- Job: in a robot's base, hold six encoder leads so that a tug never reaches their sockets on a circuit board. Two of these pieces face each other, one below the leads and one above.
- Leads: rubber-covered, 3.6 mm across, side by side. From the middle of the row they lie at ±7.2, ±21.6 and ±36 mm.
- Support: two stand-offs with M3 threads at ±29 mm on the same line, their tops 4 mm below the leads' axes.
- The sockets end 19 mm from that line. Each plug needs at least 12 mm of free lead to be drawn.
- Load: hand tugs during service; no motion.
- Indoors, inside a closed base.
- 800 a year, two in each robot.

Two identical bars, with a cable tie on each lead, do the job, so there is one piece to make. Both go in with their notches toward the sockets. Acetal is insulating and kind to the leads' covers. At 800 a year it is milled from sheet, with no mould to pay for.

Each bar is 82 × 8 × 4 mm. The 4 mm thickness brings the joint between the bars level with the leads' axes. Being 8 mm wide, the bar ends 15 mm from the sockets, more than the 12 mm a plug needs.

Six straight grooves, 4 mm wide and 1.5 mm deep, run right across. A facing pair leaves 3 mm for a 3.6 mm lead, so each is squeezed by 0.6 mm. The extra width gives the rubber somewhere to go. Under each groove 2.5 mm of bar remains.

The squeeze alone doesn't hold a hand tug. Rubber of about 5 MPa, squeezed by 17% over the full width of a plain bar, at most 3.6 × 8 mm, presses with some 24 N. With a friction of 0.5 on both faces the lead slips at about 24 N, and a hand easily pulls 50 N. So each lead also has a 2.5 mm wide cable tie, drawn tight round it on the socket side, against the bars. The tie can't pass the 4 × 3 mm opening. Drawn to 25 N, it presses round the lead with 2π × 25 = 157 N, and at the same friction slips along it only at about 79 N.

The tie's head is about 5 mm wide. Against a plain edge it would leave only 10 mm of free lead, and the plug needs 12 mm. So at each groove the edge toward the sockets has a notch 7 mm wide and 2.5 mm deep, through the bar's whole thickness, in which the tie lies with its head upward. That leaves 12.5 mm of free lead. It also shortens the grooves to 5.5 mm, so that their own hold falls to about 17 N, but the tie doesn't need it. The notches' corners have a radius of 1 mm, for the cutter, and 1.5 mm of material remains at the bar's ends.

Two 3.4 mm holes at ±29 mm take M3 screws through both bars. They fall between the outer grooves, with at least 3 mm of material to either groove and 2.4 mm to the nearest notch.

The model, in CadQuery:

```python
"""Lead clamp."""

import cadquery as cq

ENCODER_SOCKETS = [(16, y) for y in (36, 21.6, 7.2, -7.2, -21.6, -36)]
LEAD_CLAMP_SIZE = (8, 82, 4)
LEAD_GROOVE = (4, 1.5)
TIE_NOTCH = (7, 2.5, 1)  # for the cable tie on each lead, in the edge toward the sockets, which lie on the -x side: width, depth, corner radius
LEAD_CLAMP_SCREWS = [(0, y) for y in (-29, 29)]
CLEAR = {3: 3.4, 4: 4.5, 5: 5.5, 6: 6.6, 8: 9, 10: 11}

wide, long, t = LEAD_CLAMP_SIZE
bar = cq.Workplane("XY").rect(wide, long).extrude(-t)

grooves = (
    cq.Workplane("XY")
    .pushPoints([(0, y) for _, y in ENCODER_SOCKETS])
    .rect(wide, LEAD_GROOVE[0])
    .extrude(-LEAD_GROOVE[1])
)

notches = (
    cq.Workplane("XY")
    .pushPoints([(-wide / 2, y) for _, y in ENCODER_SOCKETS])
    .rect(2 * TIE_NOTCH[1], TIE_NOTCH[0])  # half of it lies outside the bar
    .extrude(-t)
    .edges("|Z")
    .fillet(TIE_NOTCH[2])
)

screw_holes = (
    cq.Workplane("XY")
    .pushPoints(LEAD_CLAMP_SCREWS)
    .circle(CLEAR[3] / 2)
    .extrude(-t)
)

result = bar.cut(grooves).cut(notches).cut(screw_holes)
```
